Inside the sheet-metal drum of a hose reel, 149.6 mm in bore, this piece joins drum and axle and passes on a 300 N hose pull and 100 N of hose. The axle is 29.6 mm up to a 32 mm shoulder, the datum; a 50 mm thrust washer on the bearing side has its face 4.5 mm before the datum, needs at least 1 mm of end play and may press with 300 N. Washdown water that enters on the bearing side has to reach a 5 mm drain in the drum's wall, 18 mm beyond the datum, and every gram counts on a reel that one person hangs; 1,500 a year.

A flat disc of 3 mm 304 sheet does this, laser-cut, tumbled and welded to axle and drum. It rests against the shoulder, which sets its place, and leaves 1.5 mm of end play at the thrust washer. The 149.2 mm outside and the 30 mm bore each leave 0.2 mm all round, enough for laser-cut edges and small enough to weld.

Six 30 mm windows on a 45 mm radius save about 0.1 kg. Webs of 15 mm remain between them, and they start 5 mm outside the thrust washer, so its track is whole.

Water collects at the drum's wall, where windows cannot drain it. Six half-round notches of 5 mm radius in the rim let it pass to the drain.

The part in OpenSCAD (millimetres):

```openscad
// Support disc.

$fn = 96;

SHEET = 1.2;
PLATE = 3;
CUT_PLAY = 0.4;
HUB_BORE = 30;
DRUM_D = 152;
DISC_D = DRUM_D - 2 * SHEET - CUT_PLAY;
WINDOW_D = 30;
WINDOW_R = 45;
WINDOWS = 6;
DRAIN_D = 10;

module polar_array(radius, count) {
    for (i = [0 : count - 1])
        rotate(i * 360 / count)
            translate([radius, 0])
                children();
}

module disc() {
    linear_extrude(height = PLATE)
        difference() {
            circle(d = DISC_D, $fn = 360);
            circle(d = HUB_BORE);
            polar_array(WINDOW_R, WINDOWS)
                circle(d = WINDOW_D);
            polar_array(DISC_D / 2, WINDOWS)
                circle(d = DRAIN_D);
        }
}

disc();
```
